Two small servo motors in a robot's forearm each drive a toothed belt. This part holds a motor to the forearm's cheek and lets its belt be tensioned.

- Motor: 28 mm square, 0.26 kg at most; pilot 20 mm across and 2 high; four M3 threads on a 30 mm circle, at the corners.
- Cheek: an opening 30 mm wide lets the motor through. Two M3 threads lie 42 mm apart, one each side of it, on a line through the motor's axis and square to the belt.
- The flat seat round them, milled 1 mm into the cheek, measures 54 mm across the belt and 34 along it, with corners of 4.5 mm radius.
- Tensioning: at least 0.7 mm each way along the belt.
- Belt pull: about 50 N. The motor's pulley, 28 mm across, turns over the motor's screws, 8.5 mm above the seat, and the belt runs 14 mm above it, so screw heads must stay low.

Quantity: 3,000 a year.

A flat plate is enough, so it is laser-cut from 2 mm DC01 steel and zinc plated, with no bending or tapping. Two millimetres matches the height of the motor's pilot, which fills its 20.3 mm hole without standing proud under the belt.

The plate is 52 × 30 mm. In the 34 mm seat that leaves 2 mm each way along the belt. The two cheek screws pass through slots 3.4 mm wide, which let the plate move 0.8 mm each way.

Two of the motor's four threads are used, at opposite corners. With 50 N of belt pull and the pilot to centre it, two M3 screws hold the motor. Each hole keeps 3.1 mm of metal to the pilot hole and 2.7 to the edge.

The corners are rounded by 4 mm to fit a milled seat. Low button-head screws reach 3.65 mm above the seat, which keeps them 4.8 mm clear of the pulley.

CAD program (FreeCAD, mm):

```python
"""Wrist motor plate."""

import FreeCAD as App
import Part
from FreeCAD import Vector
from math import cos, radians, sin

CLEARANCE = {2.5: 2.9, 3: 3.4, 4: 4.5, 5: 5.5, 6: 6.6, 8: 9}
UP = Vector(0, 0, 1)


def on(x, y, radius, angle):
    return Vector(x + radius * cos(radians(angle)), y + radius * sin(radians(angle)), 0)


def ring(circle, count, start):
    return [on(0, 0, circle / 2, start + 360 * k / count) for k in range(count)]


MOTOR_30 = {"pilot": 20, "circle": 30, "screw": 3}
WRIST_PLATE, WRIST_PLATE_HOLES = (52, 30), [(-21, 0), (21, 0)]


def rounded(width, height, radius):
    u, v = width / 2 - radius, height / 2 - radius
    corners = [(u, -v), (u, v), (-u, v), (-u, -v)]
    edges = []
    for k, (x, y) in enumerate(corners):
        start, end = 90 * k - 90, 90 * k
        following = corners[(k + 1) % 4]
        edges.append(Part.Arc(on(x, y, radius, start), on(x, y, radius, start + 45), on(x, y, radius, end)).toShape())
        edges.append(Part.LineSegment(on(x, y, radius, end), on(*following, radius, end)).toShape())
    return Part.Face(Part.Wire(edges))


def upright_slot(x, y, separation, width):
    r, v = width / 2, separation / 2
    right_low, right_high = Vector(x + r, y - v, 0), Vector(x + r, y + v, 0)
    left_low, left_high = Vector(x - r, y - v, 0), Vector(x - r, y + v, 0)
    return Part.Face(Part.Wire([
        Part.LineSegment(right_low, right_high).toShape(),
        Part.Arc(right_high, Vector(x, y + v + r, 0), left_high).toShape(),
        Part.LineSegment(left_high, left_low).toShape(),
        Part.Arc(left_low, Vector(x, y - v - r, 0), right_low).toShape(),
    ]))


def plate(face, thickness, *holes):
    """A flat piece; each of holes is (points, diameter)."""
    part = face.extrude(UP * thickness)
    for points, diameter in holes:
        for point in points:
            part = part.cut(Part.makeCylinder(diameter / 2, thickness + 2, point - UP))
    return part


face = rounded(*WRIST_PLATE, 4)
motor = MOTOR_30
slots = WRIST_PLATE_HOLES

thickness = motor["screw"] - 1
part = plate(face, thickness,
             ([Vector(0, 0, 0)], motor["pilot"] + 0.3),
             (ring(motor["circle"], 2, 135), CLEARANCE[motor["screw"]]))
for x, y in slots:
    part = part.cut(upright_slot(x, y, 1.6, CLEARANCE[motor["screw"]]).extrude(UP * thickness))

result = part
Part.show(result)
```
